- Links the two front wheel carriers of a toy car so that they steer together.
- Datum: top of two guide ribs on the chassis, 16 mm either side of the middle; the bar slides on them.
- Carrier arms: 2.6 thick, undersides 3.1 above the datum, with 2.8 mm holes at 31 mm left and right. Each hole swings on a 9.5 mm arm.
- Driver: a 2.4 mm pin in the middle, on the same line as the holes, swinging on an equal 9.5 mm arm. It hangs from a plate 2.1 above the datum and ends 0.3 below it.
- A post with a coil, 6.3 across, stands 9.5 ahead of that pin; a fixed rib starts 3.6 behind it.
- Travel 25 degrees each way. Steering torque 22 mN m.
- Road dust, no lubrication after assembly.
- 200,000 a year.

The plate above leaves 2.1 mm, so the bar is a flat strip 1.8 thick and 3.6 wide. It is moulded in PA6, which is tough and slides dry on the chassis and in the carriers' arms.

At each end a 4 mm boss lifts a 2.6 mm pin up to the arm, with 0.2 mm of play and a chamfered tip for assembly. At full lock the push is 22 / (9.5 x cos 25°) = 2.6 N. Acting 1.45 mm above the boss, it bends a pin to only about 2 MPa.

The driving pin works in a slot 2.56 wide and 3.6 long. Bar and pin swing on equal arms, so the slot's length only takes up tolerances. The strip widens to 6.4 mm there, which leaves 2.8 mm beside the slot against 3.6 mm elsewhere; 2.6 N pulls that to only about 0.5 MPa. It still clears post and rib. All features draw straight up, so the mould needs no slide.

The part in CadQuery (millimetres):

```python
"""Tie bar. x: to the left, y: to the rear, z: up. The guide ribs' top, the brief's datum, lies at z = 14.1; the carriers swing about x = 31 and -31, y = 0."""

from math import radians, tan
import cadquery as cq

DRAFT = 1
TYRE_R = 18.5
AXLE_Z = TYRE_R
KINGPIN_X = 31
ARM = 9.5
ARM_T = 2.6
BAR_PIN = 2.6
BAR_Z = 14.2


def lean(height, draft=DRAFT):
    return abs(height) * tan(radians(draft))


def pad(length, width, height, r):
    """A block on the bar's underside plane, centred on the bar, with its upright edges rounded."""
    return (
        cq.Workplane("XY", origin=(0, ARM, BAR_Z))
        .rect(length, width)
        .extrude(height)
        .edges("|Z")
        .fillet(r)
    )


r, z = BAR_PIN / 2, AXLE_Z - ARM_T / 2
shoulder = z - 0.15

# boss and pin, revolved about the pin's axis
pin = (
    cq.Workplane("XZ", origin=(KINGPIN_X, ARM, 0))
    .polyline([
        (0, BAR_Z),
        (2, BAR_Z),
        (2 - lean(shoulder - BAR_Z), shoulder),
        (r, shoulder),
        (r, z + ARM_T),
        (r - 0.3, z + ARM_T + 0.3),
        (0, z + ARM_T + 0.3),
    ])
    .close()
    .revolve(360, (0, 0, 0), (0, 1, 0))
)

bar = (
    cq.Workplane("XY", origin=(0, ARM, BAR_Z))
    .rect(2 * KINGPIN_X, 3.6)
    .extrude(1.8)
    .union(pad(8, 6.4, 1.8, 2))
    .union(pin)
    .union(pin.mirror("YZ"))
    .cut(pad(2.56, 3.6, 1.8, 1.2))
)

result = bar
```
